- Drives the second shaft of a servo's gear train, from its lower end.
- Driving pinion at 9.4 mm centres: 11 teeth, module 0.3, 20°, profile shift +0.8, tip Ø4.28. Measured from this wheel's lower face, its teeth run from −0.3 to 1.55 mm.
- Reduction at least 4.7:1.
- Shaft: enters from above with a square end, 2.36 mm across flats and 1.4 mm long, its corners ground to Ø2.98. The round Ø2.98 journal starts directly above.
- Fitted last, from below, once the shaft is in its bush.
- Room: radius 7.95 mm, from −0.2 to 1.7 mm in height.
- 0.72 N·m at stall, 800 rpm, greased; 3,000 a year.

At 4.7:1 an 11-tooth driver needs 52 teeth. A profile shift of −0.97 fits them to the 9.4 mm centres, with a tip of Ø15.6 that clears the wall by 0.15 mm. The face is 1.4 mm wide, which leaves 0.3 mm free above and 0.2 mm below.

The hole matches the square: 2.4 mm across, so 0.02 mm free on each flat, with its corners closed to Ø2.96. The ground corners of the shaft are therefore 0.02 mm tight and centre the wheel. The flats carry the torque, and retaining compound fills their play. A 120° countersink on the upper side, Ø3.18 at the mouth, guides the shaft in.

Teeth and hole both need a hard surface that isn't brittle through, hence 16MnCr5, broached and hobbed soft, then case-hardened and ground flat.

The model, in FreeCAD:

```python
"""Second wheel."""

import math
import FreeCAD as App
import Part
from FreeCAD import Vector


class Bush:
    def __init__(self, bore, d, length):
        self.bore, self.d, self.length = bore, d, length


class Gear:
    def __init__(self, module, teeth, shift, tip, thinning, z, width):
        self.module, self.teeth, self.shift = module, teeth, shift
        self.tip, self.thinning, self.z, self.width = tip, thinning, z, width


class Stub:
    def __init__(self, d, pilot, length):
        self.d, self.pilot, self.length = d, pilot, length


PIN_BUSH = Bush(3, 4.5, 2)
JOURNAL_PLAY = 0.02
PRESSURE_ANGLE = 20
SECOND_WHEEL = Gear(0.3, 52, -0.97, 15.6, 0.02, 24.3, 1.4)
SQUARE = Stub(PIN_BUSH.bore - JOURNAL_PLAY, 2.4, SECOND_WHEEL.width)  # its corners are ground with the journal; the pilot is the hole's width
STUB_PRESS = 0.02
MOUTH_OVER, MOUTH_ANGLE = 0.2, 120  # the hole is countersunk wider than the shaft's square end


def root_d(gear):
    return gear.module * (gear.teeth - 2.5 + 2 * gear.shift)


def base_r(gear):
    return gear.module * gear.teeth / 2 * math.cos(math.radians(PRESSURE_ANGLE))


def on_flank(gear, r, side):
    """The point at that radius on one side of the tooth on +x. Under the base circle the flank is radial."""
    alpha, roll = math.radians(PRESSURE_ANGLE), math.acos(min(base_r(gear) / r, 1))
    half = (math.pi / 2 + 2 * gear.shift * math.tan(alpha) - gear.thinning / gear.module) / gear.teeth + math.tan(alpha) - alpha - math.tan(roll) + roll
    return Vector(r * math.cos(half), side * r * math.sin(half), 0)


def gear_outline(gear):
    """Involute teeth, one of them on +x."""
    base, root_r, tip_r = base_r(gear), root_d(gear) / 2, gear.tip / 2
    pitch = 360 / gear.teeth
    flanks = []
    for side in (-1, 1):
        curve = Part.BSplineCurve()
        curve.interpolate([on_flank(gear, base + (tip_r - base) * (k / 5) ** 2, side) for k in range(6)])
        flanks.append(curve.toShape())
    tip = Part.Arc(on_flank(gear, tip_r, -1), Vector(tip_r, 0, 0), on_flank(gear, tip_r, 1)).toShape()
    # the root runs on to the next tooth
    half_pitch = math.radians(pitch / 2)
    next_root = App.Rotation(Vector(0, 0, 1), pitch).multVec(on_flank(gear, root_r, -1))
    root = Part.Arc(
        on_flank(gear, root_r, 1),
        Vector(root_r * math.cos(half_pitch), root_r * math.sin(half_pitch), 0),
        next_root,
    ).toShape()
    tooth = [
        Part.LineSegment(on_flank(gear, root_r, -1), on_flank(gear, base, -1)).toShape(),
        flanks[0],
        tip,
        flanks[1],
        Part.LineSegment(on_flank(gear, base, 1), on_flank(gear, root_r, 1)).toShape(),
        root,
    ]
    edges = [e.rotated(Vector(0, 0, 0), Vector(0, 0, 1), i * pitch) for i in range(gear.teeth) for e in tooth]
    return Part.Face(Part.Wire(edges))


def square_hole(length):
    square = Part.makeBox(SQUARE.pilot, SQUARE.pilot, length, Vector(-SQUARE.pilot / 2, -SQUARE.pilot / 2, 0))
    return square.common(Part.makeCylinder((SQUARE.d - STUB_PRESS) / 2, length))


wheel = SECOND_WHEEL
hole = square_hole(wheel.width)
stub = SQUARE

mouth_r = (stub.d + MOUTH_OVER) / 2
mouth_depth = mouth_r / math.tan(math.radians(MOUTH_ANGLE / 2))
part = gear_outline(wheel).extrude(Vector(0, 0, wheel.width))
part = part.cut(hole)
part = part.cut(Part.makeCone(0, mouth_r, mouth_depth, Vector(0, 0, wheel.width - mouth_depth)))

result = part
Part.show(result)
```
